The middle housing of a small servo motor holds the stator and joins the two end housings. Datum: the front joint face, on the shaft axis, y up.

- Stator: steel, 54.09 ± 0.04 mm outside, 40 mm long, starting 6.5 mm behind the datum. It goes in from the rear and must not turn under 3.82 N m.
- Front spigot 53.37 mm, rear spigot 53.97 mm, each 4 mm long with an O-ring standing 0.25 mm proud of the bore. Joint faces 51.5 mm apart.
- Four M3 through bolts at (-16, 26.3), (-26.3, -16), (16, -26.3) and (26.3, 16).
- M5 mounting screws at (±24.75, ±24.75) need a 10 mm wide path for head and tool.
- Two M2 plug screws in the top face, at x = ±8.25, 49.5 mm behind the datum.
- Outside within 60 mm square. About 63 W passes through; the part reaches 90 °C.
- 50,000 a year.

The section is the same all along, so I extrude it in 6063-T6, which also conducts heat well, then saw, face and bore it. The bolt holes run straight through, 3.4 mm wide.

The rear bore is 54.00 ± 0.01 mm, 0.09 mm under the stator, which is shrunk in. At 90 °C about half of that is left; at the loose limit none is left, so the stator should also be bonded. The front bore is 53.4 mm, and the 0.3 mm step stops the stator 6.5 mm from the front.

Corner channels of 5.5 mm radius clear the mounting screws. The wall is 3 mm at the flats and 2.5 mm behind the channels.

Each end opens at 20° over 1.1 mm, 0.4 mm on the radius, so the O-rings enter without being cut. The M2 holes are blind, 2.6 mm deep, and leave over 1.3 mm to the bore, which keeps the housing sealed.

CAD program (build123d, mm):

```python
"""Frame."""

import math
from build123d import *

SIDE = 60
MOUNT_PCD = 70
MOUNT_XY = MOUNT_PCD / 2 * math.cos(math.radians(45))
CHANNEL_R = 5.5  # corner channels, about the mounting holes
EDGE_R = 1
SCREW_ACROSS, SCREW_OUT = 16, 26.3  # screws in the ribs beside the channels
CLEAR = {2: 2.2, 2.5: 2.7, 3: 3.4}  # clearance holes, ISO 273
FLANGE_L = 10
ENTRY_DEPTH, ENTRY_ANGLE = 1.1, 20  # the frame's lead-ins for the O-rings
FRAME_X, FRAME_L = FLANGE_L, 51.5
FRAME_FRONT_BORE, FRAME_BORE = 53.4, 54
PLUG_SCREW_X, PLUG_SCREW_SPAN = 59.5, 16.5
PLUG_SCREW_TAP = 2.6
STACK_X = 16.5
UP = (Align.CENTER, Align.CENTER, Align.MIN)


def lean(depth, angle):
    """How far a drafted wall moves over its depth."""
    return depth * math.tan(math.radians(angle))


def pinwheel(x, y):
    return [(x, y), (-y, x), (-x, -y), (y, -x)]


BOLTS = pinwheel(-SCREW_ACROSS, SCREW_OUT)


def body_section(channel_r=CHANNEL_R, inset=0.0):
    """The square with its four corner channels."""
    wall = MOUNT_XY - channel_r - inset
    with BuildSketch() as section:
        Rectangle(SIDE - 2 * inset, SIDE - 2 * inset)
        with GridLocations(2 * wall + SIDE, 2 * wall + SIDE, 2, 2):
            RectangleRounded(SIDE, SIDE, channel_r + inset, mode=Mode.SUBTRACT)
        fillet([v for v in section.vertices() if max(abs(v.X), abs(v.Y)) > SIDE / 2 - inset - 0.01], EDGE_R - inset)
    return section.sketch


def half_section(points):
    """A closed outline of (radius, z), ready to revolve."""
    with BuildSketch(Plane.XZ) as section:
        with BuildLine():
            Polyline(*points, close=True)
        make_face()
    return section.sketch


def frame_bore_profile():
    front, rear, shoulder, flare = FRAME_FRONT_BORE / 2, FRAME_BORE / 2, STACK_X - FRAME_X, lean(ENTRY_DEPTH, ENTRY_ANGLE)
    return [(front + flare, 0), (front, ENTRY_DEPTH), (front, shoulder), (rear, shoulder), (rear, FRAME_L - ENTRY_DEPTH), (rear + flare, FRAME_L)]


with BuildPart() as frame:
    extrude(body_section(), FRAME_L)
    revolve(half_section([(0, 0), *frame_bore_profile(), (0, FRAME_L)]), mode=Mode.SUBTRACT)
    with Locations(*BOLTS):
        Cylinder(CLEAR[3] / 2, FRAME_L, align=UP, mode=Mode.SUBTRACT)
    with BuildSketch(Plane((0, SIDE / 2, PLUG_SCREW_X - FRAME_X), (1, 0, 0), (0, 1, 0))):
        with GridLocations(PLUG_SCREW_SPAN, 0, 2, 1):
            Circle(2 / 2)
    extrude(amount=-PLUG_SCREW_TAP, mode=Mode.SUBTRACT)

result = frame.part
```
